The top plate of a mobile lab robot carries its arm, table, tool rack and mast. Datum: plate middle; x forward, y left, mm.
- Below, M6 threads: frames (−380,−305.5), (−120,−305.5), (150,−305.5), (380,−305.5) and the same half-turned; posts (499,±269), (−499,−269); beams x ±507 at y −210, 0, 210.
- Covers below end at x ±545, y ±315, corner radius 60.
- Arm foot at (415,135), turned −5°: four M10 screws at 45° on a 184 circle, reaching 14 in; two 6 mm dowels at 0° and 180°, 10 deep.
- Arm: 50 kg, 320 N m overturning.
- Table, M5 from above: (−465,−268), (165,±268), (−378,268), (195,±208), (−495,−208), (−495,155).
- Rack, M8 from above: (−530,−215), (−530,100).
- Mast, M8 from below: (−485,226), (−445,226), (−445,266).
- 30 mm cable ports: (295,−100), (−395,215).
- Table and rack rails lie flat on it.
- Ten a year.

The arm sets the thickness. Its M10 screws reach 14 mm in, so 15 mm of 6061-T6 gives them 1.4 diameters of thread without coming through. The overturning moment turns with the arm and pulls hardest along a diagonal of the four, where one screw takes 320/0.184 = 1.7 kN, which such a thread holds easily. The dowel holes are blind, 10 mm deep and reamed. A thinner plate would need inserts or a backing plate under the foot.

Steel of this thickness would weigh about 80 kg at the top of the platform; aluminium weighs 28 kg.

All seventeen screws into frames, posts and beams are countersunk, because the table's and rack's rails lie over some of them. The outline is a plain rectangle, 1,090 x 630 mm, with the covers' 60 mm corners. It has no windows, since the plate also closes the space below. It is laser cut, with threads and fits made in a drill jig and the edges broken with a chamfer mill.

The model, in build123d:

```python
"""Deck."""

from build123d import *

CLEAR = {2.5: 2.9, 3: 3.4, 4: 4.5, 5: 5.5, 6: 6.6, 8: 9, 10: 11}
SUNK_HEAD = 2.24  # head diameter over thread diameter, ISO 10642
EASE = 0.4  # lead-in chamfer on turned pieces
UP = (0, 0, 1)


def corners(x, y):
    return [(i * x, j * y) for i in (-1, 1) for j in (-1, 1)]


DECK_TOP = 977
ARM_AT = (415, 135)
FOOT_TURN = -5  # degrees about z: clockwise, seen from above
FOOT_PCD = 184
FOOT_SEAT = 16
FOOT_PIN, FOOT_PIN_L = 6, 20
HALF_W, SHEET = 315, 2
FRAME_Y = HALF_W - SHEET
DECK_Z = 962
CORNER_R, END_X = 60, 545
TIER_T, TIER_SCREW_X = 15, (-380, -120, 150, 380)
POST_AT = (499, 269)
BEAM_X, BEAM_SCREWS = 507, (-210, 0, 210)
TABLE_X = (-510, 210)
TABLE_Y = 283
RAIL = 30
PROFILE = 40
RACK_AT = TABLE_X[0] - PROFILE / 2
RACK_END = 200
MAST_AT = (-465, 246)
DECK_PORTS = [(295, -100), (-395, 215)]  # cables pass down through the plate


def eased(points, c):
    """The outline with its outside corners chamfered by c."""
    turn = sum(a[0] * b[1] - b[0] * a[1] for a, b in zip(points, points[1:] + points[:1]))
    out = []
    for a, p, b in zip(points[-1:] + points, points, points[1:] + points[:1]):
        u, v = Vector(*a) - Vector(*p), Vector(*b) - Vector(*p)
        sharp = c and p[0] > 0 and min(u.length, v.length) > 2.1 * c and u.normalized().dot(v.normalized()) > -0.5 and u.cross(v).Z * turn < 0
        out += [(p[0] + w.X * c, p[1] + w.Y * c) for w in (u.normalized(), v.normalized())] if sharp else [p]
    return out


def profile(*points, c=EASE):
    """Half a section (radius, z) to revolve about Z, with lead-in chamfers."""
    return Face(Wire.make_polygon([(r, 0, z) for r, z in eased(list(points), c)]))


def outline(points, r=0):
    """A flat face on XY with its corners rounded by r."""
    face = Face(Wire.make_polygon(points))
    face = face if face.normal_at().Z > 0 else Face(Wire.make_polygon(points[::-1]))
    return face.fillet_2d(r, face.vertices()) if r else face


def panel(x0, x1, y0, y1, r=0):
    return outline([(x0, y0), (x1, y0), (x1, y1), (x0, y1)], r)


def spun(*points):
    return Solid.revolve(profile(*points, c=0), 360, Axis.Z)


def rod(d, z0, z1):
    return Solid.make_cylinder(d / 2, z1 - z0, Plane.XY.offset(z0))


def plain(d, depth, over=1):
    """A hole that runs down from the origin."""
    return rod(d, -depth, over)


def reamed(d, depth, over=1):
    """A blind hole that ends in the drill's point."""
    return spun((0, over), (d / 2, over), (d / 2, -depth), (0, -depth - 0.3 * d))


def countersunk(d, depth, over=1):
    """The origin is the top of the head."""
    head = SUNK_HEAD * d / 2
    return spun((0, over), (head + over, over), (CLEAR[d] / 2, CLEAR[d] / 2 - head), (CLEAR[d] / 2, -depth), (0, -depth))


def cut(tool, *places):
    """Takes the tool's shape out of the part being built, at each place."""
    with Locations(*(places or [Pos()])):
        add(tool, mode=Mode.SUBTRACT)


def circle_of(pcd, n, z=0, start=0):
    return [Rot(0, 0, start + 360 * k / n) * Pos(pcd / 2, 0, z) for k in range(n)]


def spots(points, z=0):
    return [Pos(x, y, z) for x, y in points]


def moved(frame, places):
    return [frame * at for at in places]


def point(at, x=0, y=0, z=0):
    return [round(v, 3) for v in (at * Pos(x, y, z)).position]


FOOT_BOLTS = circle_of(FOOT_PCD, 4, FOOT_SEAT, 45)
FOOT_PINS = circle_of(FOOT_PCD, 2)


def flat(face, thickness, windows=(), holes=()):
    """A plate with windows and through holes, given as (diameter, points)."""
    with BuildPart() as plate:
        extrude(face, thickness, dir=UP)
        for window in windows:
            extrude(window, thickness, dir=UP, mode=Mode.SUBTRACT)
        for d, points in holes:
            cut(plain(d, thickness), *spots(points, thickness))
    return plate.part


def both_ways(points):
    return [(k * x, k * y) for k in (1, -1) for x, y in points]


PORT_D = 30
TIER_SCREWS = both_ways([(x, TIER_T / 2 - FRAME_Y) for x in TIER_SCREW_X])


def rail_screws(length):
    return [(k * (length / 2 - 45), 0) for k in (-1, 1)]


RAILS = {  # length, place
    "near": (TABLE_X[1] - TABLE_X[0], Pos(sum(TABLE_X) / 2, RAIL / 2 - TABLE_Y)),
    "far": (TABLE_X[1] - MAST_AT[0] - PROFILE - 2, Pos((TABLE_X[1] + MAST_AT[0] + PROFILE + 2) / 2, TABLE_Y - RAIL / 2)),
    "front": (2 * (TABLE_Y - RAIL), Pos(TABLE_X[1] - RAIL / 2, 0) * Rot(0, 0, 90)),
    "rear": (TABLE_Y - RAIL + RACK_END, Pos(TABLE_X[0] + RAIL / 2, (RACK_END + RAIL - TABLE_Y) / 2) * Rot(0, 0, 90)),
}
TABLE_SCREWS = [point(at, x, y)[:2] for length, at in RAILS.values() for x, y in rail_screws(length)]
MAST_SCREWS = corners(PROFILE / 2, PROFILE / 2)
RACK_SCREW_Y = (-215, 100)
FOOT_AT = Pos(*ARM_AT, DECK_TOP) * Rot(0, 0, FOOT_TURN)
OPEN_POSTS = [(x, y) for x, y in corners(*POST_AT) if x > 0 or y < 0]  # the mast stands over the fourth
DECK_SCREWS = TIER_SCREWS + OPEN_POSTS + both_ways([(BEAM_X, y) for y in BEAM_SCREWS])

t = DECK_TOP - DECK_Z
holes = [(10, [point(FOOT_AT * at)[:2] for at in FOOT_BOLTS]), (5, TABLE_SCREWS), (8, [(RACK_AT, y) for y in RACK_SCREW_Y]), (PORT_D, DECK_PORTS),
         (CLEAR[8], [(MAST_AT[0] + x, MAST_AT[1] + y) for x, y in MAST_SCREWS if (x, y) != MAST_SCREWS[1]])]
with BuildPart() as deck:
    add(flat(panel(-END_X, END_X, -HALF_W, HALF_W, CORNER_R), t, holes=holes))
    cut(countersunk(6, t), *spots(DECK_SCREWS, t))
    cut(reamed(FOOT_PIN + 0.01, FOOT_PIN_L / 2), *moved(Pos(0, 0, -DECK_Z) * FOOT_AT, FOOT_PINS))

result = deck.part
```
